- Carries two sets of flight electronics, about 0.6 kg, behind the seat of a small aircraft. The sensors mustn't feel the pilot's feet on the floor.
- Datum: the craft's centre; x sideways, y to the rear.
- Two seat rails, 40 mm wide, run fore and aft at x = ±123.7; M8 at y = 290 and 480. The rear pair also clamps the feet of two seat stays, 30 mm wide, from above. The rails also carry the floor, on bolts through spacers at y = -300, -40 and 110.
- Two circuit boards stand 8 mm up on M3 threads at x = ±12 and ±92, y = 458 and 518.
- A rangefinder at x = 0, y = 295 looks straight down through an opening of 14 x 28 mm.
- Two batteries, 35 mm wide, at x = ±82, y = 328, each held by a 20 mm strap.
- The seat's back stays forward of y = 250 at this height.
- Landing shock 10 g; dry. One a year.

Bolting the tray to the seat rails instead of the floor keeps the sensors off the sheet that the feet bend. It doesn't keep footsteps out altogether, as the same rails carry the floor: the 6 mm foam under each flight controller softens the sharp knocks, but the slow flexing of the rails still reaches the sensors, so that need is met only in part. What must change is the floor's support, not the tray: in place of the spacers, the floor needs cross bars of its own in front of the seat, bolted to the frame's floor rails, and the seat's bolts must end under the seat rails. Bars of 40 mm tube stay 10 mm clear of the seat rails, so that a step no longer bends these. A flat sheet is enough: 0.6 kg at 10 g is 59 N, and across the 247 mm between bolts this gives about 23 MPa in 2 mm sheet.

I choose 5052-H32 because it is soft enough for self-clinching standoffs, which give the boards their M3 threads without loose nuts underneath. Their eight 4.2 mm holes are drilled after laser cutting, for a true size, and masked from the powder coat.

The sheet is 290 x 264 mm, just wider than the outsides of the rails. It starts at y = 266, behind the seat, and ends 12 mm past the last standoffs. The laser also cuts the rangefinder's window, four M8 holes and a pair of slots beside each battery. The slots end just inside the rails, so a strap can pass under the sheet.

CAD program (build123d, mm):

```python
"""Avionics tray. Bridges the seat rails, so that the inertial sensors ride on the frame, where no foot treads."""

from math import sqrt
from build123d import *

BEAM_AT = 475  # middle to a beam's centre line
M8_HOLE = 8.4
SEAT_RAIL_AT = 300  # where a seat rail crosses a floor rail
SEAT_RAIL_X = (BEAM_AT - SEAT_RAIL_AT) / sqrt(2)
STRAP_W = 20
SLOT_W = 4
TRAY, TRAY_Y, TRAY_T, TRAY_BOLTS = (290, 264), 398, 2, (290, 480)
HUB_AT = (52, 488)
STANDOFF_D = 4.2
HUB_HOLES = [(i * 40, j * 30) for i in (-1, 1) for j in (-1, 1)]
RANGER_AT = (0, 295)
RANGER_WINDOW = (14, 28)
AVIONICS_PACK, AVIONICS_PACK_AT = (35, 105, 24), (82, 328)


def both(*xs):
    return [side * x for x in xs for side in (-1, 1)]


def pair(spot):
    """A spot on the right, and its mirror image: left first."""
    return [(x, spot[1]) for x in both(spot[0])]


TRAY_SPOTS = [(x, y) for y in TRAY_BOLTS for x in both(SEAT_RAIL_X)]
STANDOFF_SPOTS = [(x + dx, y + dy) for x, y in pair(HUB_AT) for dx, dy in HUB_HOLES]

with BuildPart() as tray:
    with BuildSketch():
        with Locations((0, TRAY_Y)):
            RectangleRounded(*TRAY, 10)
        with Locations(*TRAY_SPOTS):
            Circle(M8_HOLE / 2, mode=Mode.SUBTRACT)
        with Locations(RANGER_AT):
            RectangleRounded(*RANGER_WINDOW, 3, mode=Mode.SUBTRACT)
        with Locations(*pair(AVIONICS_PACK_AT)), GridLocations(AVIONICS_PACK[0] + SLOT_W, 0, 2, 1):
            RectangleRounded(SLOT_W, STRAP_W + 0.3, 0.2, mode=Mode.SUBTRACT)
    extrude(amount=TRAY_T)
    with Locations(*STANDOFF_SPOTS):
        Hole(STANDOFF_D / 2)

result = tray.part
```
